Design the running surface of a small swivelling wheel under the nose of a robotic lawn mower. It should roll quietly over paving and not tear turf when the wheel swings round.

Datum: the wheel's axis and its middle plane.
- The wheel's body is polypropylene. Its rim is 36 mm wide, with a radius of 33.5 mm near the middle and 33.2 at the edges.
- A ridge 2.4 mm wide and 1 mm high runs round the rim's middle.
- The axle must ride 40 mm above the ground.
- A fixed rod passes 43.7 mm from the axis, so stay within 43.
- Load: up to 150 N on one wheel, shock included, at 0.5 m/s.
- It must not creep sideways or come off in wet grass, sun and frost.
- Yearly need: 100,000.

A stretched-on ring could walk off the rim in a turn, so I inject the tyre over the finished wheel. A TPE grade made for polypropylene bonds to it, and the ridge in the middle locks it sideways as well.

The outside is one arc: 40 mm in radius at the middle, as the axle's height asks, falling to 36.5 at both edges. On paving the wheel therefore stands on a narrow strip and swivels easily. In soft turf it sinks until its full 36 mm carries, and its edges, set back by 3.5 mm, dig in less as it swings.

The rubber is 6.5 mm thick beside the ridge, about 5.4 over it and 3.3 at the edges, so there is soft material under the load everywhere. The fixed rod stays 3.7 mm away. The mould parts in the middle plane and seals on the wheel's own rim.

The model, in build123d:

```python
"""Caster tyre."""

import functools
import math
from build123d import *

RIB = 1.8
SIDES = (1, -1)
UP = (0, 0, 1)
TIGHT = 0.08  # the wheel's moulded bearing seats are this much smaller in diameter than the bearings
CASTER_R = 40
CASTER_W = 36
ROLLER_BEARING, ROLLER_HUB = (8, 12.5, 22, 7), 28  # bearings 608
CASTER_RIM = 33.5
CUT = Mode.SUBTRACT


def polar(r, angle):
    return r * math.cos(math.radians(angle)), r * math.sin(math.radians(angle))


def outline(points, plane=Plane.XY, r=0.0):
    """A polygon on a plane, its corners rounded by r; a corner with a third value has that radius."""
    clockwise = sum(a[0] * b[1] - a[1] * b[0] for a, b in zip(points, [*points[1:], points[0]])) < 0
    face = Face(Wire.make_polygon([(*p[:2], 0) for p in (points[::-1] if clockwise else points)]))
    for *corner, radius in (p for p in points if len(p) > 2):
        face = face.fillet_2d(radius, [v for v in face.vertices() if math.dist((v.X, v.Y), corner) < 1e-6])
    return plane * (face.fillet_2d(r, face.vertices()) if r else face)


def oblong(size, r, at=(0, 0, 0)):
    x, y = size[0] / 2, size[1] / 2
    return outline([(-x, -y), (x, -y), (x, y), (-x, y)], Plane(at), r)


def drawn(face, length, draft=0.0):
    """A sketch drawn out along its normal, or against it; it narrows by the draft."""
    face = face if length > 0 else -face
    way = face.normal_at() * abs(length)
    return Solid.extrude_taper(face, way, draft) if draft else Solid.extrude(face, way)


def rib(a, b, root, tip, t=RIB):
    """A rib between two points in plan, t thick at its root, with draft toward its tip."""
    run = Vector(*b) - Vector(*a)
    plane = Plane(((a[0] + b[0]) / 2, (a[1] + b[1]) / 2, root), x_dir=run, z_dir=UP)
    return drawn(plane * oblong((run.length, t), 0), tip - root, 0.55)


CASTER_HUB = CASTER_W / 2


@functools.cache
def make_caster_wheel():
    r, w, hub, seat, deep = CASTER_RIM, CASTER_HUB, ROLLER_HUB / 2, (ROLLER_BEARING[2] - TIGHT) / 2, CASTER_HUB - ROLLER_BEARING[3]
    side = [(r + 1, 1.2), (r, 1.2), (r - 0.3, w), (r - 2.7, w), (r - 3.1, 1.5), (hub + 0.3, 1.5), (hub, w), (seat + 0.4, w), (seat + 0.07, w - 0.6), (seat, deep + 2.5), (seat, deep), (seat - 0.9, deep)]
    with BuildPart() as wheel:
        revolve(outline([(r + 1.1, 0), *side, (seat - 1.1, 0), *((a, -b) for a, b in side[::-1])], Plane.XZ), Axis.Z)
        add([rib(polar(hub - 1, a), polar(r - 2, a), way, way * (w - 2)) for a in range(0, 360, 60) for way in SIDES])
    return wheel.part


r, w = CASTER_R, CASTER_HUB
with BuildPart() as tyre:
    with BuildSketch(Plane.XZ):
        with BuildLine():
            ThreePointArc((r - 3.5, -w), (r, 0), (r - 3.5, w))
            Polyline((r - 3.5, w), (CASTER_RIM - 1, w), (CASTER_RIM - 1, -w), (r - 3.5, -w))
        make_face()
    revolve(axis=Axis.Z)
    add(make_caster_wheel(), mode=CUT)

result = tyre.part
```
